A robot arm's turning base ends in a flat face, 40 × 30 mm, with a motor's bore and a cable hole in it, and both must be shut against water and mud. Take the middle of one short edge as datum, u along the 40 mm and v across; seen from outside with u to the left, v points up. The motor's bore is 25 mm across at u 25.25, v 0. The cable hole is 9 mm across at u 7, v −8. M2 threads, 6.2 deep, lie at u 5, v 10.5 and at u 36.5, v ±11.5. The motor's lead, 1.9 mm thick, comes out of the bore and must turn back into the cable hole, rising up to 2.5 mm above the face. The base needs one, so 300 a year.

The lead has to cross from bore to hole outside the face, so the cover needs a hollow as well as a lid. I mill it from 6061 plate, 3.5 mm thick, hollow side first, and give it the face's outline of 40 × 30 mm.

The hollow is 2.5 mm deep, as high as the lead rises, and leaves a 1 mm skin. In plan it tapers from a 12 mm radius round the motor's axis to 4.5 mm round the cable hole. The lead can take a wide bend, and no edge chafes it.

Round hollow and bore at least 2.25 mm of flat land remains for sealant. The three M2 screws are countersunk in the full thickness, outside the hollow, so no head stands proud of the cover, which itself adds 3.5 mm to the turning base.

The part in OpenSCAD (millimetres):

```openscad
// Turret cover. From the brief's datum x is -u and y is v; z = 0 lies on the base's face, and z points away from it.

$fn = 96;

ARM_MODULE = 1.5;
ARM_WORM_D = 17.5;
ARM_TEETH = 22;
ARM_CENTRES = (ARM_MODULE * ARM_TEETH + ARM_WORM_D) / 2;
JOINT_HALF = 15;
BEAM_H = 40;
TURRET_COVER_SCREWS = [[-5, 10.5], [-36.5, -11.5], [-36.5, 11.5]];
TURRET_COVER_T = 3.5;
TURRET_WIRE = [-7, -8];
CLEARANCE = 2.4;  // M2
eps = 0.01;

module rect(x0, x1, y0, y1, r) {
    offset(r) offset(delta = -r)
        translate([x0, y0]) square([x1 - x0, y1 - y0]);
}

// A through hole from z = 0 up to a 90 degree countersink at z = depth.
module sunk(m, d, depth) {
    mouth = 2.24 * m;
    sink = (mouth - d) / 2;
    translate([0, 0, -eps]) cylinder(d = d, h = depth + 2 * eps);
    translate([0, 0, depth - sink])
        cylinder(r1 = d / 2, r2 = mouth / 2 + eps, h = sink + eps);
}

difference() {
    linear_extrude(TURRET_COVER_T)
        rect(-BEAM_H, 0, -JOINT_HALF, JOINT_HALF, 2);

    // the motor's lead turns here, from the can's end into the cable way
    translate([0, 0, -eps])
        linear_extrude(TURRET_COVER_T - 1 + eps)
            hull() {
                translate([-ARM_CENTRES, 0]) circle(12);
                translate(TURRET_WIRE) circle(4.5);
            }

    for (p = TURRET_COVER_SCREWS)
        translate(p) sunk(2, CLEARANCE, TURRET_COVER_T);
}
```
